Compressed air at 6 bar has to pass from a robot's fixed wrist into its tilting hand. The wanted part is the fixed half of that joint. Heights are from the wrist's flat seat.

- A steel stub of 110 mm diameter turns in it, from height 2 to 24, by ±130° at 120°/s. A 5 mm air hole opens in the stub at height 13.5.
- Seals to be used: two dry-running rotary seals for a 110 mm shaft, each needing a groove of 117.5 diameter and 3.2 width.
- A bearing lies in a 130 mm bore below the seat. Its turning ring and rollers, up to 125 across, stand 1 mm proud of the seat, and its turning shim, 115 across, 2 mm.
- The wrist offers three M5 threads at radius 71, evenly spaced, one of them at the front.
- The hose comes from the rear, on a G1/8 fitting.
- Dusty air, no lubrication. 1,000 a year.

At 6 bar, and with a rubbing speed of only 0.12 m/s taken by the seals, the ring itself is lightly loaded. Aluminium 6061-T6, turned from tube, is enough.

The two seal grooves lie 6.5 mm either side of the stub's air hole. Between them a third groove, 5.2 wide and 3 deep, carries the air all the way round, so the hole is fed at every tilt angle. Air stays between the seals and never reaches the seat, which therefore needs no gasket.

The bore is 110.3, which leaves 0.15 all round the stub if the ring sits true. The M5 screws can't centre it: their 5.5 holes alone would let it shift by 0.25, and the stub would rub on the aluminium. So a lip under the foot, 129.9 across and 3 high, sits in the mouth of the bearing's 130 bore. It lets the ring shift by 0.05 at most, which keeps 0.1 free round the stub. The bearing, a 32919, leaves room for it: it is 23 wide and stands 1 proud, but its fixed outer ring is only 18 wide and ends 4 below the seat. Inside, lip and foot are open to 127, up to 3 mm above the seat. That leaves 1 mm round the bearing's turning parts and 1 mm above the turning shim.

The ring is 158 across and 24 high, or 27 with its lip. Three M5 screws pass right through it. The G1/8 port enters opposite one of them, on a small spot face, and a 5 mm hole leads on to the middle groove.

The model, in build123d:

```python
"""Air gland. z points out of the wrist, whose flat seat is at z = 113; the hose comes from -x."""

import math
from collections import namedtuple
from build123d import *

Bearing = namedtuple("Bearing", "bore outside width tapered")
X, Y, Z = Vector(1, 0, 0), Vector(0, 1, 0), Vector(0, 0, 1)
STOCK = 3  # a cut clears this and 1 more above its face, unless told
SLOT_TRAVEL = 1  # what a dowel's slot is longer than wide
CLEARANCE = {3: 3.4, 4: 4.5, 5: 5.5, 6: 6.6, 8: 9, 10: 11, 12: 13.5, 16: 17.5, 24: 26}  # ISO 273
COUNTERBORE = {4: 8, 5: 11, 6: 11, 8: 15, 10: 18, 12: 20, 16: 26, 24: 40}  # DIN 974
G_1_8 = (9.73, 10, 0.907)  # ISO 228 port: diameter, depth, pitch
SHIM_T = 1
BEARING_32919 = Bearing(95, 130, 23, True)
CHEEK_FLOOR = 114
FLANGE_HUB = 110
GLAND_R, GLAND_FOOT, GLAND_Y, GLAND_TOP = 79, 113, 126.5, 137
Bore = namedtuple("Bore", "at d depth lead above", defaults=(0, 0, STOCK + 1))  # depth 0: a round face
Flat = namedtuple("Flat", "at length width above", defaults=(STOCK + 1,))
Drill = namedtuple("Drill", "at d depth tap tap_depth pitch ream sink", defaults=(0, 0, 0, False, 0))
Slot = namedtuple("Slot", "at d depth")  # for a dowel; it runs along the x of its seat
Lead = namedtuple("Lead", "at d lead")  # the chamfer of a bore that is cut from its other end
Groove = namedtuple("Groove", "at d width inner", defaults=(0,))  # in a bore's wall, below its seat; with an inner diameter, in a face
Screws = namedtuple("Screws", "size length grip sunk seats")
CUT = Mode.SUBTRACT
WAYS = {"x": X, "y": Y, "z": Z}


def polar(r, angle, centre=(0, 0)):
    return centre[0] + r * math.cos(math.radians(angle)), centre[1] + r * math.sin(math.radians(angle))


def spot(axis, uv, level):
    """The point at that level on an axis; uv are the other two coordinates, in the order x, y, z."""
    u, v = uv[:2]
    return Vector({"x": (level, u, v), "y": (u, level, v), "z": (u, v, level)}[axis])


def seat(origin, way):
    """A plane that faces that way."""
    way = Vector(way).normalized()
    across = Y if abs(way.X) > 0.9 else X
    return Plane(Vector(origin), x_dir=across - way * across.dot(way), z_dir=way)


def seats(axis, level, points, side=1):
    return [seat(spot(axis, p, level), WAYS[axis] * side) for p in points]


def circle_of(r, angles, centre=(0, 0), first=0):
    """Points on a circle: at the given angles, or so many, evenly."""
    angles = [first + 360 * k / angles for k in range(angles)] if isinstance(angles, int) else angles
    return [polar(r, a, centre) for a in angles]


def rounded(corners):
    """A closed outline as (start, middle of the arc or None, end), with its corners rounded or chamfered."""
    turns = []
    for before, corner, after in zip([corners[-1], *corners], corners, [*corners[1:], corners[0]]):
        p, edge = Vector(corner[:2]), corner[2] if len(corner) > 2 else 0
        a, b = (Vector(before[:2]) - p).normalized(), (Vector(after[:2]) - p).normalized()
        half = math.radians(a.get_angle(b)) / 2
        back = edge / math.tan(half) if edge > 0 else -edge
        turns.append((p + a * back, p + (a + b).normalized() * (edge / math.sin(half) - edge) if edge > 0 else None, p + b * back))
    return linked(turns)


def belt(circles, inset=0):
    """The outline of a band round circles (u, v, r), given anticlockwise."""
    normals = [math.degrees(math.atan2(b[1] - a[1], b[0] - a[0]) - math.acos((a[2] - b[2]) / math.dist(a[:2], b[:2])))
               for a, b in zip(circles, [*circles[1:], circles[0]])]
    return linked([[Vector(polar(c[2] - inset, start + (end - start) % 360 * share, c)) for share in (0, 0.5, 1)]
                   for c, start, end in zip(circles, [normals[-1], *normals], normals)])


def linked(turns):
    path = []
    for turn, following in zip(turns, [*turns[1:], turns[0]]):
        path += [tuple(turn), (turn[2], None, following[0])]
    return [tuple(p and (p.X, p.Y) for p in leg) for leg in path if (leg[0] - leg[2]).length > 1e-6]


def legs_of(outline):
    return outline if isinstance(outline[0][0], tuple) else rounded(outline)


def sketch(outline, place):
    """The face inside an outline; place turns its (u, v) into a point."""
    return Face(Wire([Edge.make_three_point_arc(place(a), place(m), place(b)) if m else Edge.make_line(place(a), place(b)) for a, m, b in legs_of(outline)]))


def section(axis, level, outline):
    return sketch(outline, lambda p: spot(axis, p, level))


def turned(axis, profile, centre=(0, 0), mode=Mode.ADD):
    """Revolves a profile of (radius, level) about an axis through the centre."""
    revolve(sketch(profile, lambda p: spot(axis, (centre[0], centre[1] - p[0]), p[1])), Axis(spot(axis, centre, 0), WAYS[axis]), mode=mode)


def band(inner, outer, z0, z1, edge=0):
    return [(inner, z0, edge if inner else 0), (outer, z0, edge), (outer, z1, edge), (inner, z1, edge if inner else 0)]


def slot_outline(r):
    return belt([(SLOT_TRAVEL / 2, 0, r), (-SLOT_TRAVEL / 2, 0, r)])


def cutter(cut):
    """The room that a cut clears."""
    if isinstance(cut, Flat):
        return Solid.make_box(cut.length, cut.width, cut.above).moved(cut.at.location * Pos(-cut.length / 2, -cut.width / 2))
    r = cut.d / 2
    if isinstance(cut, Slot):
        return Solid.extrude(section("z", -cut.depth, slot_outline(r)), Z * (cut.depth + 1)).moved(cut.at.location)
    if isinstance(cut, Bore):
        mouth = [(r, -cut.lead), (r + cut.lead, 0)] if cut.lead else []
        profile = [(0, -cut.depth), (r, -cut.depth), *mouth, (r + cut.lead, cut.above), (0, cut.above)]
    elif isinstance(cut, Lead):
        profile = [(0, -cut.lead - 1), (r - 1, -cut.lead - 1), (r + cut.lead, 0), (0, 0)]
    elif isinstance(cut, Groove):
        profile = band(cut.inner / 2, r, -cut.width, 0)
    else:
        thread = [(r, -cut.tap_depth), (cut.tap / 2, -cut.tap_depth)] if cut.tap else []
        countersink = [(r, r - cut.sink / 2), (cut.sink / 2, 0)] if cut.sink else []
        profile = [(0, -cut.depth - r / math.tan(math.radians(59))), (r, -cut.depth), *thread, *countersink, (max(cut.d, cut.tap, cut.sink) / 2, 1), (0, 1)]
    return Solid.revolve(section("y", 0, profile), 360, Axis.Z).moved(cut.at.location)


def machine(cuts):
    """Faces first, then bores, then holes."""
    for kind in (Flat, Bore, Lead, Groove, Slot, Drill):
        if tools := [cutter(cut) for cut in cuts if isinstance(cut, kind)]:
            add(tools, mode=CUT)


def cleared(screws):
    """Clearance holes, counterbored or spot-faced where the heads are sunk."""
    return [*[Drill(s.offset(screws.sunk), CLEARANCE[screws.size], screws.sunk + screws.grip + 1) for s in screws.seats],
            *[Bore(s, COUNTERBORE[screws.size], above=screws.sunk + 1) for s in screws.seats if screws.sunk]]


def seen_from(place, cuts):
    """Cuts given in the wrist's coordinates, turned into those of the piece at that place."""
    return [cut._replace(at=Plane(place.location.inverse() * cut.at.location)) for cut in cuts]


def tip_radius(gear):
    return gear.module * (gear.teeth / 2 + 1 + gear.shift)


def cut_teeth(gear):
    """Cuts the gaps of an involute gear, 20 degrees; a tooth points along x."""
    pressure, pitch, tip = math.radians(20), gear.module * gear.teeth / 2, tip_radius(gear)
    base, root = pitch * math.cos(pressure), tip - 2.25 * gear.module
    thick = gear.module * (math.pi / 2 + 2 * gear.shift * math.tan(pressure)) - gear.backlash
    involute = lambda angle: math.tan(angle) - angle
    half = lambda r: math.degrees(thick / 2 / pitch + involute(pressure) - involute(math.acos(min(base / r, 1))))
    foot, legs = max(base, root), []
    radii = (foot, (2 * foot + tip) / 3, tip + 0.1)
    for k in range(gear.teeth):
        rising, falling = ([Vector(polar(r, 360 * k / gear.teeth + side * half(r))) for r in (root, *radii)] for side in (-1, 1))
        legs += [(rising[0], None, rising[1]), rising[1:], falling[:0:-1], (falling[1], None, falling[0])]
    teeth = section("z", gear.z0, linked(legs))
    extrude(Face(Wire.make_circle(tip + 2, Plane.XY.offset(gear.z0)), [teeth.outer_wire()]), gear.z1 - gear.z0, dir=Z, mode=CUT)


AIR_FITTING = seat((1 - GLAND_R, -GLAND_Y, 0), -X)
GLAND_BOLTS = Screws(5, 30, GLAND_TOP - GLAND_FOOT, 0, seats("y", -GLAND_TOP, circle_of(GLAND_R - 8, 3), -1))


def groove(r, floor, z0, z1):
    return [(r, z0), (floor, z0), (floor, z1), (r, z1)]


STUB_SHOULDER = CHEEK_FLOOR + SHIM_T
SWIVEL_R, SWIVEL_RINGS, SWIVEL_GROOVE_D, SWIVEL_GROOVE_W = FLANGE_HUB / 2 + 0.15, (6.5, -6.5), 117.5, 3.2


def swivel_bore(top, middle, foot):
    upper, lower = (groove(SWIVEL_R, SWIVEL_GROOVE_D / 2, middle + z + SWIVEL_GROOVE_W / 2, middle + z - SWIVEL_GROOVE_W / 2) for z in SWIVEL_RINGS)
    return [(SWIVEL_R, top, -0.5), *upper, *groove(SWIVEL_R, SWIVEL_R + 3, middle + 2.6, middle - 2.6), *lower, (SWIVEL_R, foot)]


# The lip centres the ring in the mouth of the bearing's bore, clear of the outer ring below it and of the turning parts inside
GLAND_LIP_D, GLAND_LIP_BORE, GLAND_LIP_H = BEARING_32919.outside - 0.1, 127, 3
AIR_GLAND_PROFILE = [(GLAND_LIP_D / 2, GLAND_FOOT - GLAND_LIP_H, -0.5), (GLAND_LIP_D / 2, GLAND_FOOT), (GLAND_R, GLAND_FOOT, -0.5), (GLAND_R, GLAND_TOP, -2),
                     *swivel_bore(GLAND_TOP, GLAND_Y, STUB_SHOULDER + 1), (GLAND_LIP_BORE / 2, STUB_SHOULDER + 1), (GLAND_LIP_BORE / 2, GLAND_FOOT - GLAND_LIP_H)]
AIR_GLAND_CUTS = seen_from(seat((0, 0, 0), -Y), [*cleared(GLAND_BOLTS), Bore(AIR_FITTING, 16, above=2), Drill(AIR_FITTING, 8.8, 12, *G_1_8), Drill(AIR_FITTING, 5, 22)])
profile = AIR_GLAND_PROFILE
cuts = AIR_GLAND_CUTS
gear = None

with BuildPart() as piece:
    turned("z", profile)
    if gear:
        cut_teeth(gear)
    machine(cuts)

result = piece.part
```
